- The link between shoulder and elbow of a robot arm that lifts 5 kg.
- Datum: the shoulder-side joint face. The elbow-side face is parallel, 290.4 mm away.
- Both faces meet a joint housing, Ø114 outside, with a Ø80 bore, 4 mm deep, to centre on. A two-part clamp pulls them together over a V-shaped lip: Ø96, 2.2 mm thick at its edge, flank 15°, neck Ø91. The clamp and its cover take 6.5 mm each side of the face, and are Ø116 outside.
- A 4 mm dowel at radius 42.8 fixes the angle at each end, in line with each other.
- Cables with plugs pass inside; the housings' openings are Ø75.
- Load: up to 150 N m of bending. Stiffness counts, as any bend shows at the tool.
- Visible, indoors, splashes.
- 10 a year.

Both ends must be parallel and on one axis, so I turn the link from a single piece of 6061-T6. A tube with bonded ends would save chips, but adds two joints in the arm's most loaded link.

The tube is Ø85 with a Ø75 bore. The bore matches the housings' openings, so the cables meet no step. With 5 mm of wall, 150 N m makes 6 MPa. The ends tilt against each other by at most 150 000 x 290 / (69 000 x 1.01 x 10⁶) = 0.6 mrad. Stiffness sets the size; strength would allow far less.

Each end flares from Ø85 to Ø116 within 27 mm, flush with the clamp's cover. Beyond the flare are the neck and V-lip that the clamp asks for, and a pilot of Ø79.96, 3.5 mm long.

The dowel holes are reamed to 3.98 mm, so the dowels stay in the link when the arm is taken apart.

CAD program (OpenSCAD, mm):

```openscad
// Upper arm.

$fn = 192;

LIP_ANGLE = 15;  // flanks of the V-clamps
FIT = 0.02;
PRESS = 0.01;

SHOULDER_PORT = 67.3;
UPPER_ARM = 425;

// seam
r = 58;
half = 6.5;
neck = 45.5;
lip = 48;
lip_t = 2.2;
pilot = 40;
pilot_h = 3.5;
dowel = 4;
dowel_r = 42.8;
dowel_l = 8;

// tube
tube_r = 42.5;
bore = 37.5;
length = UPPER_ARM - 2 * SHOULDER_PORT;
flare = 27;

arc_steps = 12;
eps = 0.01;

lip_root = lip_t + (lip - neck) * tan(LIP_ANGLE);
dowel_depth = dowel_l / 2 + 1;

function xy(p) = [p[0], p[1]];
function unit(v) = v / norm(v);

function chamfered(p, u, v, size) = [p + size * u, p + size * v];

function rounded(p, u, v, size) =
    let (
        half_angle = acos(u * v) / 2,
        inward = unit(u + v),
        across = unit(u - v),
        centre = p + inward * size / sin(half_angle),
        reach = 90 - half_angle
    )
    [for (i = [0 : arc_steps])
        let (a = reach * (1 - 2 * i / arc_steps))
        centre + size * (across * sin(a) - inward * cos(a))];

function corner(before, p, after) =
    let (
        u = unit(xy(before) - xy(p)),
        v = unit(xy(after) - xy(p))
    )
    p[2] > 0 ? rounded(xy(p), u, v, p[2])
    : p[2] < 0 ? chamfered(xy(p), u, v, -p[2])
    : [xy(p)];

// A closed outline. The third number rounds that corner, or chamfers it if it is negative.
module shape(points) {
    n = len(points);
    polygon([for (i = [0 : n - 1])
        each corner(points[(i + n - 1) % n], points[i], points[(i + 1) % n])]);
}

// Pilot, V-lip, neck and flare of one end, as (radius, z, corner) with z rising.
flared_end = [
    [pilot - FIT, -pilot_h, -0.5],
    [pilot - FIT, 0, 0],
    [lip, 0, -0.3],
    [lip, lip_t, 0],
    [neck, lip_root, 0],
    [neck, half, 0],
    [r, half, -0.3],
    [r, half + 3, 3],
    [tube_r, flare, 16]
];

far_end = [for (i = [len(flared_end) - 1 : -1 : 0])
    let (p = flared_end[i])
    [p[0], length - p[1], p[2]]];

tube_bore = [
    [bore, length + pilot_h, -0.5],
    [bore, -pilot_h, -0.5]
];

module dowel_hole() {
    translate([dowel_r, 0, -eps])
        cylinder(d = dowel - 2 * PRESS, h = dowel_depth + eps);
}

difference() {
    rotate_extrude()
        shape(concat(flared_end, far_end, tube_bore));

    dowel_hole();
    translate([0, 0, length])
        mirror([0, 0, 1])
            dowel_hole();
}
```
